Six wires of a drive, with up to 9 A at mains voltage, each meet the circuit board through one of these, so 120,000 are needed a year. With the clamping screw's axis on the board's top as datum, the part lies on an insulating deck between z 4.4 and 5.2, in a bay 7 mm wide, with an M3 nut flush below it and a 6.8 x 6 mm steel plate pressing from above with 800 N; the deck has two slots, 3.5 mm wide and 1.7 long, centred at y ±4.55. It must reach through a 2 mm plated hole at y 4.85 in the 1.6 mm board, to be soldered, and must stay in the deck before that and when the wire is pulled forward with 50 N.

One strip of brass can be pad, anchor and solder pin at once. C260 bends well and conducts well enough; tin makes it solderable. At this number a progressive die pays.

The shape is a staple, 0.91 mm thick. Its pad, 6.4 x 6.2 mm, covers the nut and has a 3.2 mm hole for the screw. Both ends narrow to 3.3 mm and bend down through the deck's slots.

The rear leg narrows again to a pin 1.6 mm wide. Its diagonal is 1.84 mm, so it enters the 2 mm hole. At 9 A it carries 9 / (1.6 × 0.91) = 6.2 A/mm². It ends 1.3 mm under the board.

The front leg is a short tab. Once the part sits in the deck, a V punch spreads the tab to 5 mm wide underneath; it can't return through the 3.5 mm slot.

The part in build123d (millimetres):

```python
"""Terminal contact. The staple, its tab staked under the deck."""

from build123d import *

DOWN = (Align.CENTER, Align.CENTER, Align.MAX)
M3_CLEAR = 3.2
BOARD_T = 1.6
LEAD = BOARD_T + 1.3  # leads are clipped 1.3 under the board
DECK_Z = 5.2
DECK_T = 0.8
CONTACT_T, CONTACT_W, CONTACT_L, CONTACT_R = 0.91, 6.4, 10.6, 0.8
CONTACT_PAD_L, CONTACT_CORNER = 6.2, 0.45
TAB_W, TAB_END_Z, CONTACT_PIN_W = 3.3, 3, 1.6  # below the deck
STAKE_W, STAKE_NOTCH = 5, 0.4  # a V punch spreads the tab under the deck
LEG_Y = (CONTACT_L - CONTACT_T) / 2


def stamped_contact():
    """A staple of brass strip: a pad over the nut, an anchor tab in front and the solder leg behind."""
    bend = CONTACT_R + CONTACT_T
    with BuildPart() as contact:
        with BuildSketch(Plane.YZ):
            with BuildLine():
                FilletPolyline((-LEG_Y, TAB_END_Z), (-LEG_Y, DECK_Z + CONTACT_T / 2), (LEG_Y, DECK_Z + CONTACT_T / 2), (LEG_Y, 0), radius=bend - CONTACT_T / 2)
            trace(line_width=CONTACT_T)
        extrude(amount=TAB_W / 2, both=True)
        with BuildSketch(Plane.XY.offset(DECK_Z)):
            RectangleRounded(CONTACT_W, CONTACT_PAD_L, CONTACT_CORNER)
        extrude(amount=CONTACT_T)
        roots = [edge for edge in contact.edges().filter_by(Axis.Z) if abs(edge.center().X) < TAB_W / 2 + 0.1 and abs(edge.center().Y) < CONTACT_PAD_L / 2 + 0.1]
        fillet(roots + contact.edges().filter_by(Axis.Y).group_by(Axis.Z)[0], CONTACT_CORNER)
        with Locations((0, LEG_Y)):
            Box(CONTACT_PIN_W, CONTACT_T, LEAD, align=DOWN)
        Hole(M3_CLEAR / 2)
    return contact.part


blank, under_deck = stamped_contact(), DECK_Z - DECK_T
prong = TAB_W * (under_deck - TAB_END_Z) / STAKE_W + STAKE_NOTCH / 2
with BuildPart() as contact:
    add(blank)
    with Locations((0, -LEG_Y, under_deck)):
        Box(CONTACT_W, 2 * CONTACT_T, under_deck, align=DOWN, mode=Mode.SUBTRACT)
    with BuildSketch(Plane.XZ.offset(LEG_Y)), Locations((0, under_deck)):
        Polygon((-STAKE_W / 2, 0), (-STAKE_W / 2, -prong), (0, STAKE_NOTCH - prong), (STAKE_W / 2, -prong), (STAKE_W / 2, 0), align=None)
    extrude(amount=CONTACT_T / 2, both=True)

result = contact.part
```
